This is the control surface at the rear of a small aircraft's left wing, and it does the work of both elevator and aileron. Distances run aft from the hinge line, down from it, and outboard from the surface's inner end.

- Length 515 mm. It continues the wing's skin to the trailing edge, 71 mm behind the hinge at the inner end and 56 at the outer.
- It swings ±20° on a flexible strip, 20 mm wide, laid on the top skin half on each part. The wing's wall stands 0.75 mm ahead of the hinge and leans forward 2° as it goes down.
- Control horn below: foot 16 x 32 mm, centred 17 aft and 150 outboard, face 12.3 down. A plate of the same size faces it from above, 2.5 down. Two 4.6 mm bosses join them, 21.5 aft and 20 apart.
- A carbon tube, 5 mm thick and 500 long, runs 13 aft and touches the horn's foot.
- Hinge moment 0.15 N m in flight.
- 2,000 a year.

A light surface asks least of its servo, and here a tube takes the twist. I therefore mould the elevon in EPO bead foam, in a steam chest.

The nose decides whether it can swing. Below the top edge it has a 3 mm upright land, then a bevel of 25°. At 20° down, the land's lower edge moves forward to 0.3 mm ahead of the hinge line, still short of the wall at 0.75. The bevel keeps everything below that clear. A flat along the top edge gives the strip an even seat.

The tube's groove opens downward, so the tube can be laid in from below. Its depth brings the tube level with the horn's seat, and the foot bears on carbon as well as foam. Shallow recesses above and below take the foot and its plate. Two 4.8 mm holes let the bosses through, so that they and not the foam take the clamping.

The part in CadQuery (millimetres):

```python
"""Left elevon."""

import math
import cadquery as cq

ROOT = 200  # half the width between the wing joints
EDGE = 2  # half the trailing edge
DRAFT = 2
GLUE = 0.05  # bond line
WING_ROWS = [
    (ROOT, 528, 80, 32, 21, 27, 33, 0),
    (280, 488, 79, 29, 19, 27, 33, 0.25),
    (380, 438, 71, 26, 17, 27, 33, 0.55),
    (480, 388, 52, 23.5, 15.5, 27, 33, 0.85),
    (600, 328, 22, 21, 14, 27, 33, 1.2),
    (800, 228, -30, 18, 11.5, 27, 33, 1.7),
    (990, 133, -80, 15, 9.5, 27, 33, 2),
]
WING_STEPS = 36
TIP_Y, TIP_Z, TIP_TAIL, TIP_CHORD, TIP_HALF = 1050, 55, -102, 190, 9.5
TIP_ROWS = [
    (1013, 4, 21, 121, -86, 14, 9.5, 28, 32, 1.8),
    (1032, 15, 43, 110, -92, 12.5, 9.5, 29, 31, 1.3),
    (1045, 33, 66, 99, -97, 11, 9.5, 30, 30, 0.7),
    (TIP_Y, TIP_Z, 90, TIP_TAIL + TIP_CHORD, TIP_TAIL, TIP_HALF, TIP_HALF, 30, 30, 0),
]
HINGE_X, HINGE_Y, HINGE_Z, HINGE_SWEEP, ELEVON_LONG = 126, 470, 10.8, 16, 515
HINGE_GAP = 1.5
END_GAP = 1
BEVEL = 25
LAND = 3
TAPE_WIDE = 20
TAPE_SLOPE = 5.5
STIFFENER_U = -13
STIFFENER_D = 5
STIFFENER_LONG = 500
HORN_V = 150
HORN_U = -17
HORN_SEAT = -1.5
HORN_TOP = 8.3
HORN_FOOT = (16, 32)
HORN_SCREW_V = 10
BACKPLATE_BOSS_D = 4.6
HORN_SCREW_U = -21.5
STIFFENER_Z = HORN_SEAT + GLUE + STIFFENER_D / 2


def between(rows, y):
    """The row at y on the fair curve through all rows."""
    ys = [r[0] for r in rows]
    k = min(max(sum(a <= y for a in ys) - 1, 0), len(rows) - 2)
    steps = [b - a for a, b in zip(ys, ys[1:])]
    t, found = (y - ys[k]) / steps[k], []
    for column in list(zip(*rows))[1:]:
        rates = [(b - a) / h for a, b, h in zip(column, column[1:], steps)]
        slopes = [0.0] * len(rows)
        for _ in range(40):
            slopes[0] = (3 * rates[0] - slopes[1]) / 2 if ys[0] else 0
            for i, (g, h) in enumerate(zip(steps, steps[1:]), 1):
                slopes[i] = (h * (3 * rates[i - 1] - slopes[i - 1]) + g * (3 * rates[i] - slopes[i + 1])) / (2 * (g + h))
            slopes[-1] = (3 * rates[-1] - slopes[-2]) / 2
        found.append(column[k] + steps[k] * t * (rates[k] + (1 - t) * ((1 - t) * (slopes[k] - rates[k]) - t * (slopes[k + 1] - rates[k]))))
    return found


def tan(degrees):
    return math.tan(math.radians(degrees))


def ordinate(t, height, crest):
    """Height of the skin over the chord at the fraction t of it."""
    return height * math.sqrt(100 * t / crest) * (100 * (1 - t) / (100 - crest)) ** ((100 - crest) / crest / 2) + EDGE * t


def chord_height(x, nose, tail, washout):
    """Washout turns a section about its 30% line."""
    return (nose - 0.3 * (nose - tail) - x) * tan(washout)


def aerofoil(y, rise, cant, nose, tail, above, below, crest_above, crest_below, washout):
    """A reflexed section with a blunt, slightly crowned trailing edge."""
    up = cq.Vector(0, -math.sin(math.radians(cant)), math.cos(math.radians(cant)))

    def point(t, height):
        x = nose - t * (nose - tail)
        return cq.Vector(x, y, rise + chord_height(x, nose, tail, washout)) + up * height

    fractions = [(1 - math.cos(math.radians(9 * k))) / (1 - math.cos(math.radians(144))) for k in range(17)]
    top = [point(t, ordinate(t, above, crest_above)) for t in fractions]
    bottom = [point(t, -ordinate(t, below, crest_below)) for t in fractions]
    skin = cq.Edge.makeSpline(top[::-1] + bottom[1:], parameters=list(range(33)))
    back = cq.Edge.makeSpline([bottom[-1], point(1, 0) - cq.Vector(0.06 * EDGE, 0, 0), top[-1]], parameters=[0, 1, 2])
    return cq.Wire.assembleEdges([skin, back])


def wing_stations():
    """All sections of the left wing, in the form of TIP_ROWS."""
    ys = [ROOT + (WING_ROWS[-1][0] - ROOT) * k / WING_STEPS for k in range(WING_STEPS + 1)]
    return [(y, 0, 0, *between(WING_ROWS, y)) for y in ys] + TIP_ROWS


def wing_skin():
    return cq.Solid.makeLoft([aerofoil(*station) for station in wing_stations()])


def horn_pocket(seat, way):
    """The recess for a foot of the horn, narrowing toward its seat."""
    plane = cq.Plane(origin=(HORN_U, HORN_V, seat + 8 * way), xDir=(1, 0, 0), normal=(0, 0, -way))
    return cq.Workplane(plane).rect(HORN_FOOT[0] + 1.2, HORN_FOOT[1] + 1.2).extrude(8, taper=DRAFT)


def trough(x, z, d, mouth, y0, y1):
    """A groove along y with a round floor about x and z, which widens toward the height of its mouth."""
    r, flare = d / 2, abs(mouth - z) * tan(DRAFT)
    return (
        cq.Workplane("XZ", origin=(0, y0, 0))
        .moveTo(x - r, z)
        .lineTo(x - r - flare, mouth)
        .lineTo(x + r + flare, mouth)
        .lineTo(x + r, z)
        .threePointArc((x, z - math.copysign(r, mouth - z)), (x - r, z))
        .close()
        .extrude(y0 - y1)
    )


def tape_seat(u0, u1):
    """The flat that takes the hinge tape, in u and z."""
    return [(u, HINGE_Z + u * tan(TAPE_SLOPE)) for u in (u0, u1)]


STIFFENER_V = (ELEVON_LONG - STIFFENER_LONG) / 2


def stiffener_groove():
    return trough(STIFFENER_U, STIFFENER_Z, STIFFENER_D + 2 * GLUE, -12, STIFFENER_V - END_GAP / 2, ELEVON_LONG - STIFFENER_V + END_GAP / 2)


def make_left_elevon():
    """x (U in the names) runs forward from the hinge line, y (V) outboard from the inner end, and z up from a plane 10.8 under the hinge line."""
    nose, land_z = -HINGE_GAP / 2, HINGE_Z - LAND
    section = [*tape_seat(nose, -TAPE_WIDE / 2), (-TAPE_WIDE / 2, 25), (-100, 25), (-100, -15), (nose - (land_z + 15) * tan(BEVEL), -15), (nose, land_z)]
    hinge_frame = cq.Location((HINGE_X, HINGE_Y, 0), (0, 0, 1), HINGE_SWEEP)
    screw_holes = (
        cq.Workplane("XY", origin=(HORN_SCREW_U, HORN_V, -10))
        .pushPoints([(0, HORN_SCREW_V), (0, -HORN_SCREW_V)])
        .circle((BACKPLATE_BOSS_D + 0.2) / 2)
        .extrude(30)
    )
    return (
        cq.Workplane("XZ")
        .polyline(section)
        .close()
        .extrude(-ELEVON_LONG)
        .intersect(cq.Workplane(obj=wing_skin().moved(hinge_frame.inverse)))
        .cut(horn_pocket(HORN_SEAT, -1))
        .cut(horn_pocket(HORN_TOP, 1))
        .cut(screw_holes)
        .cut(stiffener_groove())
    )


result = make_left_elevon()
```
